- Fixed hand for a desktop robot's forearm. It hooks or scoops up 50 g, and takes a bar up to 25 mm wide and 15 deep.
- Datum: inner face of the T-slot in the forearm's end. The slot is 2.72 mm thick at four narrow lands, 4.6 to 5.6 mm either side of its middle, and relieved by at least 0.06 mm a face between them.
- The slot is at least 12.0 mm wide and 11.96 deep, open at one side. Two M2 nuts there, centred 7.1 mm either side of its middle, bear on the edge of whatever fills it.
- The way out of the slot is 7.3 mm wide and 9.6 deep from the open side; the forearm ends 4.2 mm from the datum.
- Finger tips: 45 to 60 mm from the datum.
- Worst load: the robot leans its whole weight, 12.3 N, on the finger tips from any side.
- Indoors; 10,000 a year.

With no motor to spare for fingers, a bent plate does the work: wrist, back and fingers form a hook open to one side. Inside, it is about 30 mm long and 20 deep, enough for the 25 x 15 mm bar. The wall is 3.6 mm and the width 26.5.

A plate 12 mm wide and 12.05 mm deep (Y in the program) fills the T-slot. The mould parts through the middle of the hand, so the plate's faces need draft. I make it thicker in the middle and 2.7 mm at the lands, where it is held. But the draft also lowers the edge under the nuts, by 0.05 mm where they begin, 4.8 mm from the middle: they would miss a plate 12 mm deep by 0.01 mm and not clamp it. The extra 0.05 mm lies on the slot's open side. So the plate stands 0.09 mm proud of the slot's depth at its middle and 0.03 to 0.04 mm under the nuts, which clamp it.

The neck is 7 mm square, cored from both sides to an H so that it does not sink. It is the weakest place: 12.3 N at 49 mm on a section modulus of 30 mm³ gives 20 MPa in bending, about half of what ABS bears; the tips' offset adds some twist. Three grooves, 0.6 mm deep, mark four fingers; a slide forms them.

CAD program (build123d, mm):

```python
"""Hand. The brief's datum lies at x = 36.24, and +X runs to the finger tips. Slot and hook open to -Y; the mould parts at z = 0."""

import math
from build123d import *

DRAFT = 0.6  # least draft of moulded walls, degrees
SIDES = (1, -1)  # the two halves of the hand, either side of the parting plane
CUT = Mode.SUBTRACT
LEAD_IN = 0.3  # corner radius of the plate
PLATE, PLATE_THICK, PLATE_X = 12.0, 2.7, 36.25  # plate in the T-slot: width, thickness at the lands, x of its inner face there
PLATE_DEEP = 12.05  # along Y; draft takes 0.05 off the edge that the nuts clamp
PLATE_LANDS = (4.6, 5.6)
NECK_WIDE = 7.0
HAND_WIDE, HAND_WALL, WRIST_X, HAND_BACK, HAND_HEEL = 26.5, 3.6, 44.8, 6.3, -17.0
KNUCKLE_X, FINGER_TIP, FINGER_GROOVES = 80.5, (88.5, -16.5), 3


def outline(*corners):
    """A polygon through (x, y) or (x, y, corner radius), with its face up."""
    if sum(a[0] * b[1] - a[1] * b[0] for a, b in zip(corners, corners[1:] + corners[:1])) < 0:
        corners = corners[::-1]
    with BuildSketch() as sketch:
        Polygon(*(c[:2] for c in corners), align=None)
        for x, y, radius in (c for c in corners if len(c) > 2 and c[2]):
            fillet(sketch.vertices().sort_by_distance((x, y, 0))[0], radius)
    return sketch.sketch


def pad(x0, x1, y0, y1, radius=0.0):
    return outline((x0, y0, radius), (x1, y0, radius), (x1, y1, radius), (x0, y1, radius))


def tapered(sketch, z0, z1, draft=DRAFT, plane=Plane.XY):
    """The sketch extruded from z0 to z1 of a plane, narrowing on its way."""
    solids = []
    for face in sketch.faces():
        solid = Solid.extrude(face, (0, 0, z1 - z0))
        if draft:
            walls = [f for f in solid.faces() if abs(f.normal_at().Z) < 0.5]
            solid = solid.draft(walls, Plane.XY, math.copysign(draft, z1 - z0))
        solids.append(solid.moved(plane.location * Pos(0, 0, z0)))
    return solids


def boss(sketch, z0, z1, draft=DRAFT, plane=Plane.XY, mode=Mode.ADD):
    add(tapered(sketch, z0, z1, draft, plane), mode=mode)


def pocket(sketch, z0, z1, draft=DRAFT, plane=Plane.XY):
    add(tapered(sketch, z0, z1, draft, plane), mode=CUT)


def rim_at(part, z):
    """The outer edges of the flat face at that height."""
    return [e for f in part.faces().filter_by(Plane.XY) if abs(f.center().Z - z) < 1e-3 for e in f.outer_wire().edges()]


def joint_plate(x0, draft):
    """With draft it is thicker in the middle, so that it still fills the slot at the lands."""
    swell = PLATE_LANDS[0] * math.tan(math.radians(draft))
    for s in SIDES:
        boss(pad(x0 - swell, x0 + PLATE_THICK + swell, PLATE / 2 - PLATE_DEEP, PLATE / 2, LEAD_IN), 0, s * PLATE / 2, draft)


def on_finger(share, depth):
    """A point that lies a share of the way along the finger, and depth behind its outer face."""
    return KNUCKLE_X + (FINGER_TIP[0] - KNUCKLE_X) * share - depth, HAND_BACK + (FINGER_TIP[1] - HAND_BACK) * share


inside = HAND_BACK - HAND_WALL
knuckle, tip = on_finger(HAND_WALL / (HAND_BACK - FINGER_TIP[1]), HAND_WALL + 0.2), on_finger(1.03, HAND_WALL + 0.2)
profile = outline((WRIST_X, HAND_HEEL, 1), (WRIST_X, HAND_BACK, 4), (KNUCKLE_X, HAND_BACK, 5), (*FINGER_TIP, 1.5), (*tip, 1.2), (*knuckle, 2), (WRIST_X + HAND_WALL, inside, 2), (WRIST_X + HAND_WALL, HAND_HEEL, 1.5))
with BuildPart() as hand:
    for s in SIDES:
        boss(profile, 0, s * HAND_WIDE / 2)
        fillet(rim_at(hand, s * HAND_WIDE / 2), 0.7)
    for s in SIDES:
        boss(pad(PLATE_X + 1, WRIST_X + 1, -NECK_WIDE / 2, NECK_WIDE / 2), 0, s * NECK_WIDE / 2)
        pocket(pad(PLATE_X + PLATE_THICK + 0.4, WRIST_X - 0.3, -1.7, 1.7, 0.6), s * NECK_WIDE / 2, s * 0.9, 0)
    joint_plate(PLATE_X, DRAFT)
    for k in range(FINGER_GROOVES):
        z = HAND_WIDE * ((k + 1) / (FINGER_GROOVES + 1) - 0.5)
        pocket(outline(on_finger(0.45, 0.6), on_finger(0.45, -1), on_finger(0.88, -1), on_finger(0.88, 0.6)), z - 0.5, z + 0.5, 0)

result = hand.part
```
